- Stops a robot's battery pack from rattling in its bay.
- Datum: centre of the pack's top face, pack in place; x along the pack, y across, z up.
- Pack: 210 g, 134 long and 37.5 wide, with rounded long sides; the flat on top is 18 wide.
- It rests on ribs of a screwed hatch below.
- Bay roof: flat, at z 2.0. The bay extends from x −77 to 77 and y −19.2 to 19.2.
- Keep clear on the roof: screw bosses round (±72, 0), and a socket at (72, −11.5), about 5 × 13.
- The pack is changed from below a few times in the robot's life; the part should stay behind.
- Shocks from sills and bumps; battery warmth.
- 100,000 pieces a year.

The gap over the pack is 2 mm, and moulded parts make it vary. A 3 mm foam sheet, squeezed by a third, fills it and still presses if the gap grows a little. A rigid rib could not do both.

The pad is 100 × 24 mm. In length it ends 17 mm short of the pack at either end, well clear of the bosses and the socket. In width it covers the 18 mm flat and laps 3 mm over each rounded side, where the surface has dropped only 0.5 mm.

I specify a foam that gives about 5 kPa at this squeeze. Over 2,400 mm² that makes 12 N, six times the pack's weight, and the hatch can still be pushed shut by hand. The pad is glued to the roof, so it stays when the pack comes out. It is cut from sheet with 2 mm corners.

The part in build123d (millimetres):

```python
"""Battery pad, drawn unsqueezed with its underside at z = 0. Its top, here at z = 3, is glued to the bay's roof, which is z 2.0 from the pack's datum; x and y are the same."""

from build123d import *

DRAFT = 0.75
PAD = (100, 24, 3)


def rect(x0, x1, y0, y1, grow=0):
    return [(x0 - grow, y0 - grow), (x1 + grow, y0 - grow), (x1 + grow, y1 + grow), (x0 - grow, y1 + grow)]


def centred(wide, long, at=(0, 0), grow=0):
    return rect(at[0] - wide / 2, at[0] + wide / 2, at[1] - long / 2, at[1] + long / 2, grow)


def outline(corners, radius=0):
    """A polygon with round corners; a corner's third number is its own radius."""
    with BuildSketch() as sketch:
        Polygon(*[corner[:2] for corner in corners], align=None)
        for x, y, *own in corners:
            if size := own[0] if own else radius:
                fillet(sketch.vertices().sort_by_distance((x, y, 0))[0], size)
    return sketch.face()


def slab(shape, z0, z1, radius=0, draft=DRAFT, mode=Mode.ADD, on=Plane.XY, edge=0):
    """Extrudes an outline from z0 to z1; it narrows toward z1 by the draft, and its edge there may be rounded."""
    face = shape if isinstance(shape, Face) else outline(shape, radius)
    solid = extrude(face, abs(z1 - z0), dir=(0, 0, 1), taper=draft, mode=Mode.PRIVATE)
    if edge:
        solid = solid.fillet(edge, solid.faces().sort_by(Axis.Z)[-1].edges())
    add(on.location * Pos(0, 0, z0) * (solid if z1 > z0 else solid.mirror(Plane.XY)), mode=mode)


with BuildPart() as pad:
    slab(centred(*PAD[:2]), 0, PAD[2], 2, draft=0)

result = pad.part
```
